A lifting screw in a delivery robot runs upright between two bearings, and each bearing needs a housing. Take the screw's axis as datum.

The screw's journal is 12 mm and the bearing is chosen: 12 × 28 × 8 mm, its face 1 mm inside the housing's inner end. The housing mounts on an upright plate whose face is 25.8 mm behind the axis. The plate has a slot 36 mm wide and 7.9 deep, cut together with the lift's rails and centred on the axis, and M5 clearance holes 66 mm apart across it.

The lift pushes along the screw with 850 N, and with 1,700 N when it runs against the housing's inner end, which is its hard stop. From that end there are 19 mm along the axis before the coupling. It is dry there. 800 a year.

The slot is the only feature that lines up with the rails, so the housing finds its place by it: a tongue 35.85 mm wide and 4 deep, with 0.15 mm of room, to be pushed against one flank. A round groove on either side of the tongue gives the cutter room, so the foot seats flat on the plate.

It is milled from 6061-T6 bar, 16 mm high. The bearing seat is bored 9 mm deep, 0.02 mm under the bearing's outside. That leaves a 7 mm floor with a 22 mm hole, whose 3 mm shoulder takes the thrust. There are 9 mm of metal on either side of the bearing.

The foot spreads to 80 mm for two M5 threads, 11 mm deep. At the hard stop, 1,700 N acts 25.8 mm from the plate and pries over half the height: 1,700 × 25.8 / 8 / 2 = 2.7 kN a screw, which M5 holds.

The model, in CadQuery:

```python
"""Screw block."""

import cadquery as cq

SHEET = 2.28
PITCH = {3: 0.5, 4: 0.7, 5: 0.8, 6: 1, 8: 1.25}  # ISO metric coarse
LEAD_IN = 0.5
SEAT_FIT = 0.02
BEARINGS = {6001: (12, 28, 8), 6002: (15, 32, 9), 6202: (15, 35, 11), 6805: (25, 37, 7)}  # bore, outside, width
BULKHEAD_Y = 58
BULKHEAD_FRONT = BULKHEAD_Y - SHEET
GROOVE_FIT = 0.15
FRAME_T = 7.94
SLOT_W = 36
FRAME_Y = BULKHEAD_FRONT - FRAME_T
SCREW_Y = 22
PILLOW_T = 16
PILLOW_BOLT = 33
TONGUE, RELIEF_R = 4, 4.2
SIDES = (1, -1)


def mirrored(*half):
    """Corners of one half, followed by their mirror images in u."""
    return [*half, *[(-u, v) for u, v in half[::-1]]]


def tap(body, m, plane, spots, depth):
    """Blind threads, with the core hole running on beyond them."""
    core = round(m - PITCH[m] + 0.01, 1)
    body = body.copyWorkplane(plane).pushPoints(spots).circle(m / 2).cutBlind(depth)
    return body.copyWorkplane(plane).pushPoints(spots).circle(core / 2).cutBlind(depth + 2 * PITCH[m])


def pillow(height):
    """A block that bears on the lift frame, with a tongue in its slot."""
    back, tongue = FRAME_Y - SCREW_Y, (SLOT_W - GROOVE_FIT) / 2
    body = (
        cq.Workplane("XY")
        .polyline(mirrored((23, -23), (23, 0), (PILLOW_BOLT + 7, 10), (PILLOW_BOLT + 7, back), (tongue, back), (tongue, back + TONGUE)))
        .close()
        .extrude(height)
    )
    for x, y, r in ((23, -23, 12), (23, 0, 10), (PILLOW_BOLT + 7, 10, 4), (tongue, back + TONGUE, 1)):
        for s in SIDES:
            body = body.edges(cq.selectors.NearestToPointSelector((s * x, y, height / 2))).fillet(r)
    body = (
        body.copyWorkplane(cq.Workplane("XY"))
        .pushPoints([(s * (tongue + RELIEF_R), back) for s in SIDES])
        .circle(RELIEF_R)
        .cutBlind(height)  # the cutter's room beside the tongue
    )
    return tap(body, 5, cq.Workplane("XZ", origin=(0, back, height / 2)), [(s * PILLOW_BOLT, 0) for s in SIDES], 11)


block = (
    pillow(PILLOW_T)
    .copyWorkplane(cq.Workplane("XY", origin=(0, 0, PILLOW_T)))
    .hole(BEARINGS[6001][1] - SEAT_FIT, 9)
    .faces(">Z")
    .edges(cq.selectors.RadiusNthSelector(-1))
    .chamfer(LEAD_IN)
    .copyWorkplane(cq.Workplane("XY", origin=(0, 0, PILLOW_T)))
    .hole(22, PILLOW_T)
)

result = block
```
